- Seals a sheet-steel cover on a cast iron frame; electronics lie behind it. IP67 is the aim, in a dusty hall.
- Both faces measure 330 x 156 mm with corners of 10 mm. The opening in the frame is 290 x 116 with corners of 12.
- M6 screws at (±156, ±69) and (0, ±69) from the middle.
- On each screw a washer, 12 mm across and 1.6 thick, lies between cover and frame and sets the gap.
- The cover is 3 mm thick and bows a little between screws, so the seal must be soft.
- It is opened now and then for the battery.
- 600 a year.

With the gap fixed at 1.6 mm and a thin cover, the seal has to follow some unevenness without pushing hard. Closed-cell foam does that; solid rubber squeezed as far would lift the sheet between the screws.

- **Thickness:** 2.5 mm free, squeezed to 1.6, or by 36%. Where bowing and the milled face open the gap by another 0.4 mm, 20% of squeeze is left; at 0.9 mm the foam would only touch, and not seal.
- **Shape:** the outline and window of the two faces, a band 20 mm wide.
- **Holes:** 12 mm, so that the washers sit inside the foam and metal meets metal at each screw. At the two middle screws 5 mm of foam stays between hole and opening, and more at the corners, so water along a screw does not get in.

One stroke of a steel-rule die cuts outline, window and holes.

CAD program (FreeCAD, mm):

```python
"""Board gasket."""

import FreeCAD as App
import Part
from FreeCAD import Vector


def four(x, y):
    return [(i * x, j * y) for i, j in ((1, 1), (-1, 1), (-1, -1), (1, -1))]


BOARD_WINDOW = (290, 116)
BOARD_COVER = (330, 156)
GASKET = 2.5
BOARD_SCREWS = four(156, 69) + [(0, 69), (0, -69)]


def panel(size, radius, thick):
    box = Part.makeBox(size[0], size[1], thick, Vector(-size[0] / 2, -size[1] / 2, 0))
    corners = [e for e in box.Edges if e.BoundBox.ZLength > thick / 2]
    return box.makeFillet(radius, corners)


thick = GASKET
cut = [(12, BOARD_SCREWS)]

piece = panel(BOARD_COVER, 10, thick).cut(panel(BOARD_WINDOW, 12, thick))
for d, spots in cut:
    for x, y in spots:
        piece = piece.cut(Part.makeCylinder(d / 2, thick, Vector(x, y, 0)))

result = piece
Part.show(result)
```
